A pick-and-place tool of 8.4 kg, pins included, hangs from a robot by this block. All sizes are in mm from the middle of its underside.

- Robot face above: a 34 spigot and four M6 threads at 49 x 20. The thread at (24.5, 10) has an 8 mm hollow dowel, 2.5 proud.
- The robot's screws are put in from below, through 11 mm holes in the tool's plate.
- Tool plate below: M6 threads at 75 x 50, 10 deep, and 5 mm dowels standing 6 proud at (-62, 0) and (62, 12).
- Valves on the tool rise 12.2 above the plate, from 90 mm off the axis. The robot's face must pass over them.
- Height at most 25.
- Load: 250 N down, or 12 N m of tilt when the robot accelerates sideways.
- It must not be possible to fit the tool the wrong way round.
- Yearly need: 10.

The valves set the height. At 19 mm the robot's face passes 6.8 mm above them. The block is milled from 6061-T6, 144 x 78 mm, which spans both dowels.

Two sets of screws work in opposite directions. The plate's screws sink from above to seats 7 mm over the underside, so M6 x 16 gets 9 mm of thread. The robot's screws sink 7 mm from below and clamp 12 mm of metal. Their rows are only 20 mm apart, so tilt could pull one with about 12,000 / 20 / 2 = 300 N, plus 62 N from the 250 N down. That is small for an M6.

The 34 mm bore centres on the spigot, and an 8 mm seat, 3 deep, takes the hollow dowel at one screw. Below, one dowel hole lies 12 mm off the middle line. So both joints go together one way only. Slots, bevelled ends and undercut sides take out metal between the screws.

The part in OpenSCAD (millimetres):

```openscad
// Wrist mount.

$fn = 96;
eps = 0.01;

SIDES = [-1, 1];
CLEAR_M6 = 6.6;  // clearance hole, ISO 273 medium
LEAD_IN = 0.3;
DOWEL_SLIP = 0.03;
CBORE_M6 = 11;
WRIST_BORE = 34;
MOUNT_L = 144;
MOUNT_W = 78;
MOUNT_H = 19;
MOUNT_BEVEL = 13;
UNDERCUT_L = 93;
UNDERCUT_DEEP = 6.5;
UNDERCUT_H = 12;
UNDERCUT_R = 6;
WRIST_HOLES = [49, 20];  // the robot's flange screws, M6, which go in from below through the plate
WRIST_CBORE_DEEP = 7;
WRIST_DOWEL_D = 8;  // the dowel's seat is H7
WRIST_DOWEL_DEEP = 3;
MOUNT_SCREWS = [75, 50];
MOUNT_SEAT = 7;
MOUNT_SLOTS = [  // x, y, length, width, angle
    [51.5, 0, 64, 10, 90],
    [MOUNT_SCREWS[0] / 2, 0, 33, 8.5, 90],
    [0, MOUNT_SCREWS[1] / 2, 58, 9, 0],
];
MOUNT_DOWELS = [[-62, 0], [62, 12]];  // one is off the middle line, so the plate fits one way only
MOUNT_DOWEL_D = 5;
MOUNT_DOWEL_L = 12;
WRIST_DOWEL = WRIST_HOLES / 2;

// The children at a point and at its mirror images in both axes.
module quarters(x, y) {
    for (s = SIDES, t = SIDES)
        translate([s * x, t * y]) children();
}

module slot(length, width) {
    hull()
        for (s = SIDES)
            translate([s * (length - width) / 2, 0]) circle(d = width);
}

// A blind hole down from z = 0, with its lead-in and the drill's point.
module drilled(d, deep, lead = LEAD_IN) {
    r = d / 2;
    rotate_extrude()
        polygon([
            [0, eps], [r + lead + eps, eps], [r, -lead],
            [r, -deep], [0, -deep - r * tan(31)],
        ]);
}

// An M6 screw's hole down from z = 0 through the plate, with its counterbore.
module screw_hole(cbore_deep) {
    translate([0, 0, -MOUNT_H - eps]) cylinder(d = CLEAR_M6, h = MOUNT_H + 2 * eps);
    translate([0, 0, -cbore_deep]) cylinder(d = CBORE_M6, h = cbore_deep + eps);
}

// The lead-in of a bore whose mouth is at z = 0.
module lead_in(d) {
    translate([0, 0, -LEAD_IN])
        cylinder(r1 = d / 2, r2 = d / 2 + LEAD_IN + eps, h = LEAD_IN + eps);
}

module blank() {
    rotate([90, 0, 0])
        linear_extrude(MOUNT_W, center = true)
            polygon([
                [-MOUNT_L / 2, 0],
                [MOUNT_L / 2, 0],
                [MOUNT_L / 2, MOUNT_H - MOUNT_BEVEL],
                [MOUNT_L / 2 - MOUNT_BEVEL, MOUNT_H],
                [-MOUNT_L / 2 + MOUNT_BEVEL, MOUNT_H],
                [-MOUNT_L / 2, MOUNT_H - MOUNT_BEVEL],
            ]);
}

difference() {
    blank();

    // undercuts along both long sides
    translate([0, 0, -eps])
        linear_extrude(UNDERCUT_H + eps)
            quarters(0, MOUNT_W / 2 + UNDERCUT_DEEP)
                offset(r = UNDERCUT_R)
                    square([UNDERCUT_L - 2 * UNDERCUT_R, 4 * UNDERCUT_DEEP - 2 * UNDERCUT_R], center = true);

    // wrist bore and slots
    translate([0, 0, -eps])
        linear_extrude(MOUNT_H + 2 * eps) {
            circle(d = WRIST_BORE);
            for (s = MOUNT_SLOTS)
                quarters(s[0], s[1]) rotate(s[4]) slot(s[2], s[3]);
        }

    // mount screws, from above
    translate([0, 0, MOUNT_H])
        quarters(MOUNT_SCREWS[0] / 2, MOUNT_SCREWS[1] / 2)
            screw_hole(MOUNT_H - MOUNT_SEAT);

    // flange screws, from below
    quarters(WRIST_HOLES[0] / 2, WRIST_HOLES[1] / 2)
        rotate([180, 0, 0]) screw_hole(WRIST_CBORE_DEEP);

    // wrist dowel's seat
    translate([WRIST_DOWEL[0], WRIST_DOWEL[1], MOUNT_H - WRIST_DOWEL_DEEP])
        cylinder(d = WRIST_DOWEL_D, h = WRIST_DOWEL_DEEP + eps);

    translate([0, 0, MOUNT_H]) {
        lead_in(WRIST_BORE);
        translate(WRIST_DOWEL) lead_in(WRIST_DOWEL_D);
    }

    // mount dowels, from below
    for (p = MOUNT_DOWELS)
        translate(p)
            rotate([180, 0, 0])
                drilled(MOUNT_DOWEL_D + DOWEL_SLIP, MOUNT_DOWEL_L / 2 + 2);
}
```
